Design the link between the piston of a small air cylinder and the driver block that works a clamp's jaws. From the floor of the piston's socket, 8 mm in diameter and 2 mm deep, it is 29.8 mm to the driver's flat face, and an M5 screw on the axis pulls the two together with about 3,000 N; on top of that come 295 N of push and 264 N of pull. Over a 17.5 mm stroke it slides through an 8 mm U-cup seal, which sweeps from 3.5 to 24 mm from the socket floor, and a guide hole of about 8.03 mm, with oily filtered air at 6 bar on one side; it enters the seal driver end first, and 4,000 are needed a year.

Because the screw runs down the middle, the rod is a tube: 7.94 mm outside before plating, with a 5.2 mm bore to clear the M5 thread. The screw's preload is the largest load, and keeps the tube in compression during the pull stroke too.

The driver end tapers at 20° over its last 1.8 mm, down to about 6.6 mm, so that it opens the seal's lip instead of cutting it. The taper begins at 28 mm, beyond the part the seal sweeps. It also makes the weakest section, a ring of 13 mm²: (3,000 + 295) / 13 = 250 MPa. That suits alloy steel 42CrMo4.

The rod is turned from bar, faced to length and drilled through. The outside is then ground and hard chromed, because the lip seal runs on it. A 0.3 mm chamfer at the other end lets it reach the socket floor.

CAD program (FreeCAD, mm):

```python
"""Rod."""

from math import radians, tan
import FreeCAD as App
import Part
from FreeCAD import Vector

PIVOT_Z = 82
STROKE = 17.5
SHUT_ARM = 29.5  # drive pin to pivot
PIN_Z = PIVOT_Z - SHUT_ARM  # drive pin, jaws shut
EDGE_BREAK = 0.3
BORE_START = 7.7
BORE_END = 34
ROD_D, ROD_PLAY = 8, 0.06  # the chrome takes up a third of the play
ROD_LEAD_L, ROD_LEAD_ANGLE = 1.8, 20  # opens the seal's lip as the rod goes in
PAD_T = 1.5
BOSS_H = 1.2
PISTON_Z = BORE_START + PAD_T - BOSS_H
PISTON_L = BORE_END - BORE_START - STROKE - 2 * (PAD_T - BOSS_H)
ROD_SOCKET = 2
BOLT_CLEAR = 5.2
DRIVER_L = 8.5
ROD_Z = PISTON_Z + PISTON_L - ROD_SOCKET
ROD_L = PIN_Z - DRIVER_L - ROD_Z

r, bore = (ROD_D - ROD_PLAY) / 2, BOLT_CLEAR / 2
profile = Part.makePolygon([
    Vector(bore, 0, 0),
    Vector(r - EDGE_BREAK, 0, 0),
    Vector(r, 0, EDGE_BREAK),
    Vector(r, 0, ROD_L - ROD_LEAD_L),
    Vector(r - ROD_LEAD_L * tan(radians(ROD_LEAD_ANGLE)), 0, ROD_L),
    Vector(bore, 0, ROD_L),
    Vector(bore, 0, 0),
])
rod = Part.Face(profile).revolve(Vector(0, 0, 0), Vector(0, 0, 1), 360)

result = rod
Part.show(result)
```
